A small belt pulley on this robot is driven by a servo that must not feel the belt's pull. Design the shaft between servo and pulley.

Heights are from the servo's face. Its output horn is a 20 mm disc ending at 4 mm, with a 6 mm centring hole 2 mm deep and four M2.5 threads on a 14 mm circle. Flanged bearings of 8 mm bore, fixed in a cage, stand at 8 to 13 mm and 42.6 to 47.6 mm. The cage's recess round the horn is 21 mm wide. Between the bearings sits the pulley, 8 mm bore, from 13.5 to 41.5 mm; two M5 set screws at right angles clamp it at 37.5 mm. The belt pulls 250 N at 23.5 mm, with 4 N m of torque. Parts stray lengthwise by up to 0.3 mm. 600 a year, indoors.

With bearings on both sides of the belt, the nearer one takes about 156 N and the shaft bends by 2 N m. The weakest place is at the set screws' flats, where some 7 mm of diameter is left: with the 4 N m of torque that comes to about 110 MPa. Stainless 303 carries it, turns freely and needs no plating on its bearing seats.

A 20 × 2 mm flange bolts to the horn through four 2.9 mm holes, centred by a short 5.98 mm pilot. The long journal is 7.98 mm, so bearings and pulley slide on, and it ends 0.4 mm past the outer bearing. Slow, demountable bearing retainer bonds both inner rings to it, and sets after all screws are tight. Left loose, the rings would creep on the journal, and their play would let the servo feel part of the belt's pull.

The screws are M2.5 × 5 with button heads, 4.7 mm wide and 1.3 mm high, which end at 7.3 mm; cap heads, 2.5 mm high, would strike the first bearing. A 9 mm collar behind the flange clears the screw heads and stops at 7.5 mm, half a millimetre short of that bearing. The horn alone then places the shaft lengthwise, and the 0.3 mm of stray cannot load the balls. Two flats, 1 mm deep and 7 mm long, keep set-screw burrs below the journal's surface.

The model, in build123d:

```python
"""Pinion shaft. A pilot centres it on the servo's horn; the pinion's set screws bear on two flats."""

import math
from build123d import *

CLEAR = {2.5: 2.9, 3: 3.4, 4: 4.5, 5: 5.5, 6: 6.6, 8: 9}  # ISO 273, medium
PIVOT_BEARING = (8, 16, 5)
SEAT_PLAY = 0.02  # shafts slide into their bearings by hand
EDGE, FINE_EDGE = 0.5, 0.3  # lead-in chamfers
BIG_PULLEY_W = 20
SMALL_PULLEY_W = 20
SMALL_PULLEY_HUB = (25, 8)
PILOT_L = 2.5
SPACER_L = 3
STOP_T = 8
PULLEY_Z = -PILOT_L - SPACER_L - STOP_T
BELT_Z = PULLEY_Z - BIG_PULLEY_W / 2
HORN_D = 20
HORN_H = 4
HORN_SCREW_R = 7
HORN_PILOT = (6, 2)
PINION_Z, PINION_FLANGE_T, PINION_COLLAR, PINION_FLAT, PINION_END = -BELT_Z - SMALL_PULLEY_W / 2, 2, (9, 7.5), (3, 7), 48


def sin(a):
    return math.sin(math.radians(a))


def cos(a):
    return math.cos(math.radians(a))


def polar(r, a, centre=(0, 0)):
    return centre[0] + r * cos(a), centre[1] + r * sin(a)


Z = Vector(0, 0, 1)


def around(r, count=4, start=45, centre=(0, 0)):
    return [polar(r, start + k * 360 / count, centre) for k in range(count)]


def on(points, z):
    return [(x, y, z) for x, y in points]


def rods(d, starts, way, length, mode=Mode.ADD):
    add([Solid.make_cylinder(d / 2, length, Plane(p, z_dir=way)) for p in starts], mode=mode)


def bores(d, starts, way, depth):
    rods(d, starts, way, depth, Mode.SUBTRACT)


def stepped(steps, inside=False, edge=EDGE):
    """The outline (radius, z) of diameters that follow each other, given as (d, from, to), with its outer corners broken."""
    way, points = 1 if inside else -1, []
    for k, (d, z0, z1) in enumerate(steps):
        r, ends = d / 2, []
        for z, other, inward in ((z0, steps[k - 1] if k else None, 1), (z1, steps[k + 1] if k + 1 < len(steps) else None, -1)):
            proud = other is None or way * (other[0] - d) > 3 * edge
            ends.append([(r + way * edge, z), (r, z + inward * edge)][::inward] if proud else [(r, z)])
        points += ends[0] + ends[1]
    return points


def turned(outside, inside=None, edge=EDGE):
    back = stepped(inside, True, edge)[::-1] if inside else [(0, outside[-1][2]), (0, outside[0][1])]
    with BuildSketch(Plane.XZ) as half:
        Polygon(*stepped(outside, edge=edge), *back, align=None)
    revolve(half.sketch, Axis.Z)


HORN_HOLES = around(HORN_SCREW_R)
PINION_HUB_Z = PINION_Z + SMALL_PULLEY_W + SMALL_PULLEY_HUB[1] / 2
PINION_STEPS = [(HORN_PILOT[0] - 0.02, HORN_H - HORN_PILOT[1] + 0.5, HORN_H), (HORN_D, HORN_H, HORN_H + PINION_FLANGE_T), (PINION_COLLAR[0], HORN_H + PINION_FLANGE_T, PINION_COLLAR[1]), (PIVOT_BEARING[0] - SEAT_PLAY, PINION_COLLAR[1], PINION_END)]

with BuildPart() as shaft:
    turned(PINION_STEPS, edge=FINE_EDGE)
    bores(CLEAR[2.5], on(HORN_HOLES, HORN_H), Z, PINION_FLANGE_T)
    with Locations((0, 0, PINION_HUB_Z)), PolarLocations(PINION_FLAT[0], 2, angular_range=180):
        Box(HORN_D, HORN_D, PINION_FLAT[1], align=(Align.MIN, Align.CENTER, Align.CENTER), mode=Mode.SUBTRACT)

result = shaft.part
```
